Behind a robot's shoulder is an opening through which a fitter reaches the cables where they leave the base. It needs a removable cover that keeps dust out and looks tidy from behind.

The opening lies in a machined face that slopes at 45°. From its middle, with x up the slope and y across, the opening reaches x ±34 and y ±37. The face itself is 90 by 110 mm. It has four M4 threads at x ±29, y ±47. Nothing presses on the cover except a hand or a leaning tool. The machine works indoors; we build 500 a year, and the cover may be taken off many times.

This is a light lid with no load to speak of, so it is a shallow dish moulded in ABS with a 2.5 mm wall.

At 88 by 108 mm it stops 1 mm short of the machined face all round, which hides small errors in the casting's edge. It overlaps the opening by 20 mm along the slope and by 34 mm across it in total, and the wider margin carries the screws.

The dish is 10 mm high. Each screw sits in a round well on a seat 3.5 mm above the face, so a 4 mm head stays 2.5 mm below the surface and cannot catch a sleeve. The bosses reach down to the face, so tightening does not bow the lid. Corners of R12, an outer edge of R5 and 1.2° of draft let it leave the mould cleanly.

The model, in CadQuery:

```python
"""Centre cover."""

import math
import cadquery as cq

DRAFT = 1.2
LEAN = math.tan(math.radians(DRAFT))
CLEAR = 4.5
HEAD = 7  # ISO 4762
COVER_WALL = 2.5
LOW_SEAT = 3.5
WIDTH, LENGTH, CORNER = 88, 108, 12
CENTRE_COVER_HEIGHT, CENTRE_COVER_EDGE = 10, 5
CENTRE_COVER_SCREWS = [(29, 47), (-29, 47), (-29, -47), (29, -47)]


def dish(inset=0):
    """A drafted, round-edged solid on z = 0; with an inset, the room inside it."""
    outline = (
        cq.Sketch()
        .rect(WIDTH - 2 * inset, LENGTH - 2 * inset)
        .vertices()
        .fillet(CORNER - inset)
    )
    return (
        cq.Workplane("XY")
        .placeSketch(outline)
        .extrude(CENTRE_COVER_HEIGHT - inset, taper=DRAFT)
        .faces(">Z")
        .edges()
        .fillet(CENTRE_COVER_EDGE - inset)
    )


def turned(profile):
    """A body of revolution about z, at each of the screws."""
    body = cq.Workplane("XZ").polyline(profile).close().revolve(360, (0, 0, 0), (0, 1, 0)).val()
    return (
        cq.Workplane("XY")
        .pushPoints(CENTRE_COVER_SCREWS)
        .eachpoint(lambda place: body.moved(place))
    )


seat = LOW_SEAT
height = CENTRE_COVER_HEIGHT + 1
rise = (height - seat) * LEAN

# The drafted well in which a screw's head sits, with the hole under it
r, hole = HEAD / 2 + 0.5, CLEAR / 2
wells = turned([
    (0, 0),
    (hole, 0),
    (hole + seat * LEAN, seat),
    (r, seat),
    (r + rise, height),
    (0, height),
])

# The boss round both
boss = r + 1.5
bosses = turned([(0, 0), (boss - seat * LEAN, 0), (boss + rise, height), (0, height)])

room = dish(COVER_WALL).cut(bosses)
result = dish().cut(room).cut(wells)
```
